A miniature servo needs a lid that closes its gear room, guides its output and mounts it. Heights are from the joint with the case below (20.0 x 8.75 mm), x from the middle.

- Mounting: face at 0, 1.7 mm screws 25.83 apart; width up to 10, length up to 36.
- Output, x = -5.6: gear 6.5 across from 2.74 to 6.34, collar 4.6 to 7.87, then a 3.9 journal to guide. The arm's hub starts at 9.6.
- Its lug, radius 3.2, 40 degrees wide, 6.34 to 7.69, points to -x at centre. Stop it at 100 degrees each way against 0.078 N m.
- Pin 1.0, x = -1.2, ends at 7.3; its gear is 6.6 across from 0.77 to 2.62, then 3.4 to 6.26.
- Pin 0.8, x = 2.85, ends at 4.05; keep down its 5.08 gear, top at 0.34.
- Below the output, a 6.85 gear reaches 0.49.
- Motor pinion, x = 6.05: 1.85 across; its shaft reaches 0.7.
- The case has 1.15 holes at (±8.7, ±3.1).
- Dry use; 500,000 yearly.

The lid is bearing, end stop and mount at once, so it is one ABS injection moulding, parted under the ears and gated at an ear's tip.

The output's turret is 8.5 mm across, which leaves about 0.9 mm of wall round the gear. Its 1.05 mm roof has a 3.94 mm bore: 0.04 of play on the journal. The collar stops under the roof if the arm is pulled.

Two ribs inside the turret meet the lug. At a mean radius of 2.8 mm, 0.078 N m puts 28 N on one rib.

A smaller turret and a boss hold the tops of the pins. The 5.08 mm gear is kept down by half a collar only, because the 6.6 mm gear passes on the other side.

The ears are 1.1 mm thick, with rounded ends and 1.9 mm holes. Two corners have 0.85 mm pilots for 1.0 mm self-tapping screws, open through the roof. The other two have pegs whose crush ribs centre the lid in the case.

CAD program (CadQuery, mm):

```python
"""Top cover. The joint with the case, from which the brief counts heights, lies at z = 13."""

import math
import cadquery as cq

CASE_L, CASE_W = 20.0, 8.75
WALL = 1.05
DRAFT = 0.6  # degrees
EDGE_R = 0.15
INSIDE_R = 0.25
LEAD_IN = 0.1
DECK_Z = 13.0
ROOF_Z = 17.4
EAR_SPAN, EAR_T, EAR_ARC = 32.2, 1.1, 3.5
MOUNT_PITCH, MOUNT_D = 25.83, 1.9
TURRET_D, TURRET_Z = 8.5, 22.0
SMALL_TURRET_D, SMALL_TURRET_Z, SMALL_TURRET_ROOF = 5.6, 20.1, 0.8
BOSS_A_D, BOSS_A_Z = 2.0, 18.1
BOSS_B_D, BOSS_B_Z = 2.2, 21.0
DIMPLE_X, DIMPLE_D, DIMPLE_DEPTH, PIP_D = 5.8, 3.5, 0.3, 1.2
CORNER_X, CORNER_Y = 8.7, 3.1
SCREW_CORNERS = [(CORNER_X, -CORNER_Y), (-CORNER_X, CORNER_Y)]
PEG_CORNERS = [(CORNER_X, CORNER_Y), (-CORNER_X, -CORNER_Y)]
CORNER_HOLE_D, PILOT_D = 1.15, 0.85
PEG_H = 1.2  # locating pegs; each centres in its corner hole on three crush ribs
TOP_POST_R = 1.1
SHARED_CENTRES = 4.4  # the last three meshes share the output line and pin B
PIN_CENTRES = 4.05  # from pin A to pin B
GEAR_3_TIP_D, GEAR_4_TIP_D = 6.85, 6.6
OUTPUT_TIP_D, OUTPUT_PINION_TIP_D = 6.5, 3.4
OUTPUT_X = -5.6
PIN_B_X = OUTPUT_X + SHARED_CENTRES
PIN_A_X = PIN_B_X + PIN_CENTRES
PIN_A_D, PIN_A_L, PIN_A_Z = 0.8, 6.0, 11.05  # DIN 6325 hardened dowel, m6 in sockets of its nominal size
PIN_B_D, PIN_B_L, PIN_B_Z = 1.0, 10.0, 10.3  # the same
SEAT_PLAY = 0.15
RIB_R = 0.2
END_PLAY, COLLAR_PLAY = 0.04, 0.08  # at each thrust face; over the output's collar
RIM_GAP, ROOM_GAP = 0.08, 0.15  # left between two wheels when both have floated toward each other; from a wheel to the case
PAD_B_Z = 11.5
KEEPER_R, KEEPER_NOSE_R, KEEPER_NOSE_H, KEEPER_ANGLE = 1.6, 1.15, 0.3, 160  # half collar over gear 1
WHEEL_T = 0.8
GEAR_3_WHEEL_T = 0.95
GEAR_4_WHEEL_T = 1.85
GEAR_2_Z = PAD_B_Z + END_PLAY
GEAR_3_Z = GEAR_2_Z + WHEEL_T + 3 * END_PLAY + RIM_GAP
GEAR_4_Z = GEAR_3_Z + GEAR_3_WHEEL_T + 3 * END_PLAY + COLLAR_PLAY + RIM_GAP
OUTPUT_Z = GEAR_4_Z + GEAR_4_WHEEL_T + END_PLAY + RIM_GAP
GEAR_1_TOP = GEAR_3_Z + WHEEL_T
STOP_AT = 100
JOURNAL_D, JOURNAL_PLAY = 3.9, 0.04
LUG_ANGLE = 40
STOP_R, STOP_H, STOP_ANGLE = 2.45, 1.35, 25  # ribs in the turret


def level(z, x=0):
    return cq.Workplane("XY", origin=(x, 0, z))


def polar(radius, degrees):
    return radius * math.cos(math.radians(degrees)), radius * math.sin(math.radians(degrees))


def lean(height):
    """How far a drafted wall moves over that height."""
    return height * math.tan(math.radians(DRAFT))


def cone(x, y, z, low_r, high_r, height):
    """An upright cone that stands on height z."""
    return cq.Workplane(obj=cq.Solid.makeCone(low_r, high_r, height, cq.Vector(x, y, z)))


def rims(part, z, radius, centres):
    """The round edges of that radius at height z, about the given centres."""
    return part.edges("%CIRCLE").filter(
        lambda e: abs(e.radius() - radius) < 0.02
        and any((e.Center() - cq.Vector(x, y, z)).Length < 0.01 for x, y in centres)
    )


def room_quarter(z, inset):
    """A quarter of the inside of the cover at height z, its walls moved inward by the inset."""
    x, y = CASE_L / 2 - WALL, CASE_W / 2 - WALL
    corner_r = INSIDE_R + LEAD_IN
    reach = TOP_POST_R + corner_r
    # centres of the two corner roundings, seen from the post
    dx, dy = x - corner_r - CORNER_X, y - corner_r - CORNER_Y
    down, left = -math.sqrt(reach**2 - dx**2), -math.sqrt(reach**2 - dy**2)
    k = (TOP_POST_R + inset) / reach
    return (
        level(z)
        .moveTo(0, 0)
        .lineTo(x - inset, 0)
        .lineTo(x - inset, CORNER_Y + down)
        .tangentArcPoint((CORNER_X + k * dx, CORNER_Y + k * down), relative=False)
        .tangentArcPoint((CORNER_X + k * left, CORNER_Y + k * dy), relative=False)
        .tangentArcPoint((CORNER_X + left, y - inset), relative=False)
        .lineTo(0, y - inset)
        .close()
        .val()
    )


def room_for(tip_d):
    """The diameter that the case leaves free round a wheel or pinion."""
    return tip_d + 2 * ROOM_GAP


def sector(x, z, inner, outer, start, end):
    middle = (start + end) / 2
    return (
        level(z, x)
        .moveTo(*polar(outer, start))
        .threePointArc(polar(outer, middle), polar(outer, end))
        .lineTo(*polar(inner, end))
        .threePointArc(polar(inner, middle), polar(inner, start))
        .close()
    )


def peg():
    """Stands on z = 0; its ribs reach the hole's size at the root and fade into the shank."""
    part = level(0).circle((CORNER_HOLE_D - SEAT_PLAY) / 2).extrude(PEG_H)
    part = part.faces(">Z").edges().chamfer(2 * LEAD_IN)
    for angle in (60, 180, 300):
        x, y = polar(CORNER_HOLE_D / 2 - RIB_R, angle)
        part = part.union(cone(x, y, 0, RIB_R, RIB_R / 2, PEG_H - 2 * LEAD_IN))
    return part


ceiling, small_ceiling = ROOF_Z - WALL, SMALL_TURRET_Z - SMALL_TURRET_ROOF
cover = (
    level(DECK_Z)
    .rect(CASE_L, CASE_W)
    .extrude(ROOF_Z - DECK_Z, taper=DRAFT)
    .faces(">Z")
    .edges()
    .fillet(EDGE_R)
)

# mounting ears
ear_r = (EAR_ARC**2 + (CASE_W / 2) ** 2) / (2 * EAR_ARC)
ear_x = EAR_SPAN / 2 - ear_r
strip = level(DECK_Z).rect(2 * EAR_SPAN, CASE_W).extrude(EAR_T, taper=DRAFT)
plate = level(DECK_Z).rect(2 * ear_x, CASE_W).extrude(EAR_T, taper=DRAFT)
for side in (-1, 1):
    plate = plate.union(cone(side * ear_x, 0, DECK_Z, ear_r, ear_r - lean(EAR_T), EAR_T).intersect(strip))
cover = cover.union(plate)
cover = (
    cover.edges("|Y")
    .edges(cq.selectors.BoxSelector((-CASE_L, -1, DECK_Z + EAR_T / 2), (CASE_L, 1, DECK_Z + 2 * EAR_T)))
    .fillet(INSIDE_R)
)

# turrets and pin bosses
for x, d, top in (
    (OUTPUT_X, TURRET_D, TURRET_Z),
    (PIN_B_X, SMALL_TURRET_D, SMALL_TURRET_Z),
    (PIN_B_X, BOSS_B_D, BOSS_B_Z),
    (PIN_A_X, BOSS_A_D, BOSS_A_Z),
):
    height = top - ROOF_Z + WALL / 2
    turret = cone(x, 0, ROOF_Z - WALL / 2, d / 2, d / 2 - lean(height), height)
    cover = cover.union(turret.faces(">Z").edges().fillet(EDGE_R))

# gear room
quarter = cq.Solid.makeLoft([room_quarter(DECK_Z, 0), room_quarter(ceiling, lean(ceiling - DECK_Z))], True)
room = cq.Workplane(obj=quarter).mirror("YZ", union=True).mirror("XZ", union=True)
cover = cover.cut(room.faces(">Z").edges().fillet(EDGE_R))
for x, tip_d, top in (
    (OUTPUT_X, GEAR_3_TIP_D, GEAR_4_Z),
    (PIN_B_X, GEAR_4_TIP_D, OUTPUT_Z + ROOM_GAP),
    (OUTPUT_X, OUTPUT_TIP_D, TURRET_Z - WALL),
    (PIN_B_X, OUTPUT_PINION_TIP_D, small_ceiling),
):
    r, height = room_for(tip_d) / 2, top - DECK_Z
    cover = cover.cut(cone(x, 0, DECK_Z, r, r - lean(height), height))

# stop ribs for the output's lug
free = 180 - STOP_AT - LUG_ANGLE / 2
for start, end in ((free - STOP_ANGLE, free), (-free, STOP_ANGLE - free)):
    cover = cover.union(
        sector(OUTPUT_X, TURRET_Z - WALL, STOP_R, (TURRET_D - WALL) / 2, start, end).extrude(-STOP_H)
    )

# half collar that keeps gear 1 down and clears gear 4
for radius, short in ((KEEPER_R, KEEPER_NOSE_H), (KEEPER_NOSE_R, 0)):
    collar = sector(PIN_A_X, ceiling, PIN_A_D / 2 + LEAD_IN, radius, -KEEPER_ANGLE / 2, KEEPER_ANGLE / 2)
    cover = cover.union(collar.extrude(GEAR_1_TOP + END_PLAY + short - ceiling))

# dimple in the roof
cover = (
    cover.union(
        cone(DIMPLE_X, 0, ceiling - DIMPLE_DEPTH, DIMPLE_D / 2, DIMPLE_D / 2 + DIMPLE_DEPTH, DIMPLE_DEPTH)
    )
    .cut(cone(DIMPLE_X, 0, ROOF_Z - DIMPLE_DEPTH, DIMPLE_D / 2 - DIMPLE_DEPTH / 2, DIMPLE_D / 2, DIMPLE_DEPTH))
    .union(cone(DIMPLE_X, 0, ROOF_Z - DIMPLE_DEPTH, PIP_D / 2, PIP_D / 3, DIMPLE_DEPTH * 2 / 3))
)

# bearing of the output, mounting holes, pin sockets, screw pilots through the roof
bore = (JOURNAL_D + JOURNAL_PLAY) / 2
ears = [(side * MOUNT_PITCH / 2, 0) for side in (-1, 1)]
cover = cover.cut(level(TURRET_Z, OUTPUT_X).circle(bore).extrude(-WALL))
cover = cover.cut(level(DECK_Z).pushPoints(ears).circle(MOUNT_D / 2).extrude(EAR_T))
sockets = (
    (PIN_A_X, PIN_A_D, ceiling, PIN_A_Z + PIN_A_L),
    (PIN_B_X, PIN_B_D, small_ceiling, PIN_B_Z + PIN_B_L),
)
for x, d, mouth, tip in sockets:
    cover = cover.cut(level(mouth, x).circle(d / 2).extrude(tip + SEAT_PLAY - mouth))
    cover = cover.cut(cone(x, 0, mouth, d / 2 + LEAD_IN, d / 2, LEAD_IN))
cover = cover.cut(level(DECK_Z).pushPoints(SCREW_CORNERS).circle(PILOT_D / 2).extrude(ROOF_Z - DECK_Z))
for x, y in PEG_CORNERS:
    cover = cover.union(peg().rotate((0, 0, 0), (1, 0, 0), 180).translate((x, y, DECK_Z)))
mouths = (
    (TURRET_Z, bore, [(OUTPUT_X, 0)]),
    (TURRET_Z - WALL, bore, [(OUTPUT_X, 0)]),
    (DECK_Z + EAR_T, MOUNT_D / 2, ears),
    (DECK_Z, PILOT_D / 2, SCREW_CORNERS),
)
for mouth in mouths:
    cover = rims(cover, *mouth).chamfer(LEAD_IN)

result = cover
```
